Design the outer arm of a hip fork. A walking robot's thigh swings in this fork by ±60°: the inner arm is driven, and this one only carries a bearing.

With the pitch axis as datum:
- The thigh's plate ends 4 mm inside the arm's inner face.
- The bearing is an F693ZZ, 8 mm outside, its flange 9.5 mm wide and 0.9 mm thick. It is clamped to the thigh. The flange's inner side is 5.4 mm outward of the arm's inner face, and must not rub on the arm.
- The fork's top plate is 6 mm thick and 32 mm wide, its middle 46 mm above the axis. Its end has a central tab 8 mm wide and 6 mm long, and captive M3 nuts 10 mm to each side.

The worst load is 41 N, up or down at the bearing: the hip roll servo's 2.35 N m stall over a 66 mm fork, plus half the weight. Twenty a year, for indoor use.

The arm carries a radial load only, so a flat plate does. I take 6 mm clear acrylic, cut by laser, as thick as the tab is long.

At 6 mm the sheet would foul the bearing's flange, which starts at 5.4 mm. A spot face 10 mm wide and 1 mm deep on the outer side leaves 5 mm there and gives the flange 0.4 mm of float. The 8 mm seat is reamed through the rest. The bearing reaches 2.7 mm into it, but the 0.3 mm lead-in at its mouth carries nothing: 41 / (8 × 2.4) = 2.1 MPa.

The plate is 32 mm wide, like the fork's top, and 64 mm tall. It ends 12 mm below the axis, with the lower corners cut off by 9 mm. Above the tab's slot 2.9 mm of sheet remain, so the slot is closed.

The tab takes the vertical load, and two M3 screws in 3.4 mm holes pull the arm against the plate. The fork can thus be taken apart.

The part in build123d (millimetres):

```python
"""Hip idler arm, lying flat: the pitch axis is z, up is +y, outward is +z, and the inner face lies at z = -3."""

from build123d import *

THICK = 6
GAP = 0.1
CORNER = 1.5
WEB = 3
M3_CLEAR = 3.4
MOUTH = 0.3
SEAT_D = 8
SPOT_D, SPOT_DEPTH = 10, 1       # sinks the flange into the thick hip arm
NOSE = 12                        # from the axis down to the lower edge
HIP_W, HIP_PLATE_Z, HIP_CHAMFER, HIP_TAB, HIP_SCREWS = 32, 46, 9, 8, 20


def span(x0, x1, y0, y1, mode=Mode.ADD):
    """A rectangle between two corners, in the open sketch."""
    with Locations(((x0 + x1) / 2, (y0 + y1) / 2)):
        Rectangle(abs(x1 - x0), abs(y1 - y0), mode=mode)


def slots(centres, width, height):
    """Slots for tabs of that size."""
    with Locations(*centres):
        Rectangle(width + 2 * GAP, height + 2 * GAP, mode=Mode.SUBTRACT)


def holes(centres, d):
    with Locations(*centres):
        Hole(d / 2)


def chamfered_holes(centres, d, thickness):
    """Bearing seats, with a lead-in on both faces."""
    with Locations(*[Plane((x, y, side * thickness / 2), z_dir=(0, 0, side)) for x, y in centres for side in (-1, 1)]):
        CounterSinkHole(d / 2, d / 2 + MOUTH, thickness, 90)


HIP_ARM_HOLES = [(side * HIP_SCREWS / 2, HIP_PLATE_Z) for side in (-1, 1)]


def hip_arm_outline():
    with BuildSketch() as outline:
        span(-HIP_W / 2, HIP_W / 2, -NOSE, HIP_PLATE_Z + THICK / 2 + WEB)
        chamfer(outline.vertices().group_by(Axis.Y)[0], HIP_CHAMFER)
        fillet(outline.vertices().group_by(Axis.Y)[-1], CORNER)
        slots([(0, HIP_PLATE_Z)], HIP_TAB, THICK)
    return outline.sketch


with BuildPart() as arm:
    extrude(hip_arm_outline(), THICK / 2, both=True)
    holes(HIP_ARM_HOLES, M3_CLEAR)
    with Locations((0, 0, THICK / 2)):
        Hole(SPOT_D / 2, SPOT_DEPTH)
    with Locations((0, 0, -SPOT_DEPTH / 2)):
        chamfered_holes([(0, 0)], SEAT_D, THICK - SPOT_DEPTH)

result = arm.part
```
